People push a tall wheeled lamp tower by a flat metal ring. Bare, its edge would cut into the hand. This part is the upper half of a handle on one side of the ring.

- Ring: 5 mm thick, flat, at most 60 mm wide. It can be cut to follow the handle's outline.
- A lower half, 13 mm thick, sits under the ring. Two M5 countersunk screws, 232 mm apart and centred on the handle, go down through this part into it.
- Posts of 31.75 mm stand 180 mm either side of the handle's centre.
- The hand, often gloved, must close round both halves and the ring. Nothing may catch it.
- Push or pull of 150 N, in any direction.
- Direct UV-C from lamps close by, and disinfectant.
- 300 a year, with no mould.

Without a mould, the grip is milled from nylon plate. PA6 is tough and warm to the hand, and carbon black in it keeps the UV at the surface.

The part is 13 mm thick, so with ring and lower half the hand closes round 31 mm. Over the middle 180 mm the width is 36 mm. At the ends it grows to 54 mm, which gives the screws broad heads to sit in and stops the hand from sliding toward a post. The steps run at 45 degrees with 9 mm radii, so a 16 mm cutter can follow the whole outline.

At 284 mm long, the grip stays 22 mm clear of each post. An 8 mm radius runs round the upper edge. The screw holes are 5.5 mm, countersunk to 11.2 mm, so that the heads lie flush under a palm.

The part in build123d (millimetres):

```python
"""Upper grip."""

from build123d import *

GRIP_L, GRIP_H, GRIP_HEAD_W, GRIP_WAIST_W, GRIP_WAIST_L = 284, 13, 54, 36, 188
GRIP_CORNER_R, GRIP_NECK_R, GRIP_EDGE_R, GRIP_SCREW_X = 10, 9, 8, 116
CLEAR = {3: 3.4, 4: 4.5, 5: 5.5, 6: 6.6, 8: 9, 12: 12.4, 16: 16.4, 22: 22.5}
COUNTERSINK_D = 11.2  # ISO 10642 M5


def grid(pitch_x, pitch_y):
    return [(i * pitch_x / 2, j * pitch_y / 2) for i in (-1, 1) for j in (-1, 1)]


def waist_notch():
    """What is cut from one side of a grip, and of the handle ring under it, to leave the waist."""
    with BuildSketch() as sketch:
        with Locations((0, GRIP_WAIST_W / 2)):
            Trapezoid(GRIP_WAIST_L + 2 * GRIP_H, GRIP_H, 45, rotation=180, align=(Align.CENTER, Align.MAX))
    return sketch.sketch


def blend_necks(sketch, lines):
    """Rounds the steps between heads and waists; lines are the grips' places."""
    step = (GRIP_HEAD_W - GRIP_WAIST_W) / 2
    for length, width, radius in ((GRIP_WAIST_L, GRIP_WAIST_W, GRIP_NECK_R), (GRIP_WAIST_L + 2 * step, GRIP_HEAD_W, GRIP_CORNER_R)):
        spots = [(line * Pos(x, y)).position for line in lines for x, y in grid(length, width)]
        fillet([v for v in sketch.vertices() if any((Vector(v) - s).length < 0.01 for s in spots)], radius)


def grip_outline():
    with BuildSketch() as sketch:
        RectangleRounded(GRIP_L, GRIP_HEAD_W, GRIP_CORNER_R)
        with PolarLocations(0, 2):
            add(waist_notch(), mode=Mode.SUBTRACT)
        blend_necks(sketch, [Location()])
    return sketch.sketch


with BuildPart() as grip:
    extrude(grip_outline(), GRIP_H)
    fillet(grip.edges().group_by(Axis.Z)[-1], GRIP_EDGE_R)
    with Locations((-GRIP_SCREW_X, 0, GRIP_H), (GRIP_SCREW_X, 0, GRIP_H)):
        CounterSinkHole(CLEAR[5] / 2, COUNTERSINK_D / 2, counter_sink_angle=90)

result = grip.part
```
